- Holds a spring-loaded yoke latched until a fault, then lets it go within about 10 ms.
- Datum: the mechanism's axle, y to the rear, z up.
- The prop turns on a 12 mm journal at (-30, 52).
- The yoke's roller, 22 mm in diameter, rests against it at (83.5, 0) and pushes forward. Load along the prop: 2.5 kN.
- A solenoid at z = -45 pushes rearward with 150 N over 12 mm. Its head waits at y = -103.
- For opening by hand, a cam on the axle must also release it. The cam's radius is 24 mm, rising to 28 mm at a lobe.
- A return spring pulls forward from a 5 mm pin at (-95, -80).
- No lubrication after assembly. 80 a year.

The prop must carry 2.5 kN yet let go to a 150 N push. So its end is an arc about its own pivot: the roller's force passes through the pivot and doesn't turn it. The strut is 16 x 10 mm. The load runs 5 mm off its middle, so its edge carries 16 + 29 = 45 MPa.

The end laps the roller's line by 3 mm, which is 1.5° at 114 mm radius. The solenoid acts 97 mm below the pivot, so its 12 mm stroke turns the prop by 7°. A toe under the strut clears the axle cam by 0.8 mm. The lobe lifts it by about 3 mm, or nearly 4°, so either way releases it.

A bent tail reaches down to the solenoid and the spring's pin. The pivot hole is 14 mm, for a bush.

I cut it from 10 mm 16MnCr5, case-harden the nose against the roller, and wire-finish the profile afterwards, since hardening distorts it.

The part in FreeCAD (millimetres):

```python
"""Trip prop. Stands against the yoke's roller until the solenoid strikes its tail or the cam on the axle lifts its toe. Its origin is its pivot."""

from math import atan2, cos, degrees, dist, hypot, radians, sin, sqrt
import FreeCAD as App
import Part
from FreeCAD import Vector

CAM_T = 10
ROLLER_D = 22
YOKE_Y = 85
PROP_PIVOT = (-30, 52)
PROP_BUSH = 14
PROP_GAP = 1.5
PROP_LAP = 3
PROP_TOE = 5
TAIL_W = 16
TAIL_Y = -95
RETURN_Z = -80
ANCHOR_D = 5


def polar(radius, angle, centre=(0, 0)):
    return centre[0] + radius * cos(radians(angle)), centre[1] + radius * sin(radians(angle))


def swung(point, angle):
    return polar(hypot(*point), degrees(atan2(point[1], point[0])) + angle)


def plate(edges):
    """The closed outline in the YZ plane, as thick as the cams."""
    return Part.Face(Part.Wire([e.toShape() for e in edges])).extrude(Vector(CAM_T, 0, 0))


def arm(start, start_r, end, end_r):
    """Two round ends and the tangents between them."""
    run = dist(start, end)
    heading = degrees(atan2(end[1] - start[1], end[0] - start[0]))
    lean = degrees(atan2(sqrt(run**2 - (start_r - end_r) ** 2), start_r - end_r))
    heel = [Vector(0, *polar(start_r, heading + a, start)) for a in (lean, 180, -lean)]
    toe = [Vector(0, *polar(end_r, heading + a, end)) for a in (-lean, 0, lean)]
    return plate([
        Part.Arc(*heel),
        Part.LineSegment(heel[2], toe[0]),
        Part.Arc(*toe),
        Part.LineSegment(toe[2], heel[0]),
    ])


def prop_line():
    """From the prop's pivot to the latched yoke's roller: its angle and length, and how far along it the axle lies."""
    lean = degrees(atan2(-PROP_PIVOT[1], YOKE_Y - PROP_GAP - PROP_PIVOT[0]))
    return lean, dist(PROP_PIVOT, (YOKE_Y - PROP_GAP, 0)), -swung(PROP_PIVOT, -lean)[0]


lean, reach, toe = prop_line()
knee, end = (TAIL_Y - PROP_PIVOT[0], -12), (TAIL_Y - PROP_PIVOT[0], RETURN_Z - PROP_PIVOT[1])

tip_r = reach - ROLLER_D / 2
low, high = -PROP_LAP, TAIL_W - PROP_LAP
low_tip = Vector(0, sqrt(tip_r**2 - low**2), low)
high_tip = Vector(0, sqrt(tip_r**2 - high**2), high)
strut = plate([
    Part.LineSegment(Vector(0, 0, low), low_tip),
    Part.Arc(low_tip, Vector(0, tip_r, 0), high_tip),
    Part.LineSegment(high_tip, Vector(0, 0, high)),
    Part.LineSegment(Vector(0, 0, high), Vector(0, 0, low)),
])
strut = strut.fuse(arm((toe, PROP_TOE), PROP_TOE, (toe, -PROP_TOE), PROP_TOE))
strut.rotate(Vector(0, 0, 0), Vector(1, 0, 0), lean)

prop = arm((0, 0), TAIL_W, knee, TAIL_W / 2)
prop = prop.fuse(arm(knee, TAIL_W / 2, end, TAIL_W / 2))
prop = prop.fuse(strut).removeSplitter()
for place, d in (((0, 0), PROP_BUSH), (end, ANCHOR_D)):
    prop = prop.cut(Part.makeCylinder(d / 2, CAM_T, Vector(0, *place), Vector(1, 0, 0)))

result = prop
Part.show(result)
```
